The uppermost tray of a restaurant robot holds plates and glasses while it drives, and guests reach in from the robot's left and right.

Datum: centre of the metal carrier's underside; x across, y along the robot.

- Carrier: 3 mm thick, 398.5 x 347 mm, corner radius 29 mm, M3 threads at x ±110, y ±110. It bears the tray's load of 10 kg.
- At each end the carrier has an upturned tab, 144 wide and 29 mm high. Its screw heads reach in to y ±173.
- The arch's legs stand at the ends: faces at y ±180.5 at the datum's height, closing in by 3 degrees as they rise.
- A 280 mm plate must lie flat, and a soft mat will cover the floor.
- Plates must not slide off, yet must lift out easily at the sides.
- Spills stay on the tray; it is wiped many times a day.
- 1,000 a year.

The carrier takes the weight, so the tray is a skin that holds dishes and spills. At 1,000 a year a mould pays, and ABS with 3 mm walls gives smooth, closed surfaces.

The tray is 406 x 356 mm and drops over the carrier with a 3 mm skirt, which hides the metal edge. Its outer walls lean 3 degrees, so the gap to the legs stays even and the part leaves its mould.

The rim is hollow and open below, which keeps the walls equal. At the sides it stands only 11 mm above the floor, for hands; the end walls climb to 32 mm toward their middle, in front of the legs. The floor inside is 386 x 320 mm.

The outer end walls are notched for the carrier's tabs and screw heads; the inner walls stay whole and hold the spill. Four countersunk holes of 3.8 mm allow for shrinkage and vanish under the mat.

CAD program (FreeCAD, mm):

```python
"""Top tray."""

import math
import FreeCAD as App
import Part
from FreeCAD import Vector

WALL = 3
INSIDE_R = WALL / 2  # inside corners between walls
SHUT_OFF = 3  # lean of an edge that runs along the pull, where the mould's halves shut on each other
LEAN = 3
TRAYS = {"top": (203, 178, 791, 3), "middle": (203, 190, 548, 3), "bottom": (198, 202, 303, 0)}
TRAY_R, TRAY_RIM, TRAY_END, TRAY_RIM_W, TRAY_END_W = 32, 17, 38, 10, 18
TRAY_CREST_R = 1.2  # inside the hollow rim
TRAY_SLOPE = (18, 75)  # the end walls rise between these distances from the side
TRAY_SCREWS = [(x, y) for x in (-110, 110) for y in (-110, 110)]  # under the mat
TRAY_SCREW_D = {"top": 3, "middle": 3, "bottom": 4}
TAB_HALF = 72
TAB_H = 29
WIDE_CLEAR = {3: 3.8, 4: 4.8}  # where a moulding's screws lie over 300 apart: room for the scatter of its shrinkage
SIDES = (-1, 1)


def sin(degrees):
    return math.sin(math.radians(degrees))


def tan(degrees):
    return math.tan(math.radians(degrees))


def outline(points, radii=0):
    """A closed wire through the points, its corners rounded."""
    corners = [Vector(*p) for p in points]
    radii = radii if isinstance(radii, list) else [radii] * len(corners)
    turns = []
    for k, (corner, radius) in enumerate(zip(corners, radii)):
        back = (corners[k - 1] - corner).normalize()
        on = (corners[(k + 1) % len(corners)] - corner).normalize()
        half = math.degrees(back.getAngle(on)) / 2
        reach = radius / tan(half)
        middle = (back + on).normalize() * (radius / sin(half) - radius)
        turns.append((corner + back * reach, corner + middle, corner + on * reach))
    edges = []
    for k, turn in enumerate(turns):
        if radii[k]:
            edges.append(Part.Arc(*turn).toShape())
        following = turns[(k + 1) % len(turns)][0]
        if (following - turn[2]).Length > 1e-6:
            edges.append(Part.LineSegment(turn[2], following).toShape())
    return Part.Wire(edges)


def prism(points, start, end, radii=0):
    """A rounded outline of (x, z) points, extruded along y."""
    face = Part.Face(outline([(x, start, z) for x, z in points], radii))
    return face.extrude(Vector(0, end - start, 0))


def both_sides(points):
    """Half an outline, completed by its mirror image in x."""
    return list(points) + [(-x, y) for x, y in reversed(points)]


def countersunk(z, points, size, depth, clear):
    """Cutters for ISO 10642 screws, whose heads are 2.24 d across."""
    head_r = 1.12 * size
    cutters = []
    for x, y in points:
        hole = Part.makeCylinder(clear[size] / 2, depth, Vector(x, y, z - depth))
        head = Part.makeCone(0, head_r, head_r, Vector(x, y, z - head_r))
        cutters.append(hole.fuse(head))
    return cutters


def tray_body(tray, inset):
    half_x, half_y, _, skirt = TRAYS[tray]

    def plan(z, in_x, in_y, radius):
        x, y = half_x - in_x, half_y - in_y
        return outline([(-x, -y, z), (x, -y, z), (x, y, z), (-x, y, z)], radius)

    low, high = -inset, TRAY_END + 2
    floor = skirt + WALL - inset
    rim = TRAY_RIM - inset

    sections = []
    for z in (low, high):
        lean = inset + z * tan(LEAN)
        sections.append(plan(z, lean, lean, TRAY_R - lean))
    body = Part.makeLoft(sections, True, True)

    crest = [(half_x + 1, -5), (half_x + 1, rim), (half_x - TRAY_SLOPE[0], rim), (half_x - TRAY_SLOPE[1], TRAY_END - inset)]
    body = body.common(prism(both_sides(crest), -250, 250, [0, 0, 30, 60, 60, 30, 0, 0]))

    sections = []
    for z in (floor, high + 1):
        lean = inset + (z - floor) * tan(2)
        sections.append(plan(z, TRAY_RIM_W - lean, TRAY_END_W - lean, TRAY_R - TRAY_RIM_W + lean))
    body = body.cut(Part.makeLoft(sections, True, True))

    # the corner around the floor
    corner = [e for e in body.Edges if all(abs(v.Z - floor) < 0.01 for v in e.Vertexes)]
    body = body.makeFillet(INSIDE_R + inset, corner)
    if inset == WALL:
        # the ridges along the crest, without the short lines that cross it
        ridges = [e for e in body.Edges
                  if all(v.Z > rim - 0.01 for v in e.Vertexes)
                  and (abs(e.Vertexes[0].X - e.Vertexes[-1].X) > 0.01 or e.Length > 2 * TRAY_END_W)]
        body = body.makeFillet(TRAY_CREST_R, ridges)
    return body


def tray_notches(tray):
    """Where the carrier's tabs stand in the end walls."""
    half_y = TRAYS[tray][1]
    notch = both_sides([(TAB_HALF + 1 + (TAB_H + 2 - z) * tan(SHUT_OFF), z) for z in (-5, TAB_H + 2)])
    return [prism(notch, *sorted((end * (half_y - 8), end * 260))) for end in SIDES if TRAYS[tray][3]]


tray = "top"

skirt = TRAYS[tray][3]
piece = tray_body(tray, 0).cut(tray_body(tray, WALL))
for notch in tray_notches(tray):
    piece = piece.cut(notch)
for screw in countersunk(skirt + WALL, TRAY_SCREWS, TRAY_SCREW_D[tray], WALL + 1, WIDE_CLEAR):
    piece = piece.cut(screw)

result = piece
Part.show(result)
```
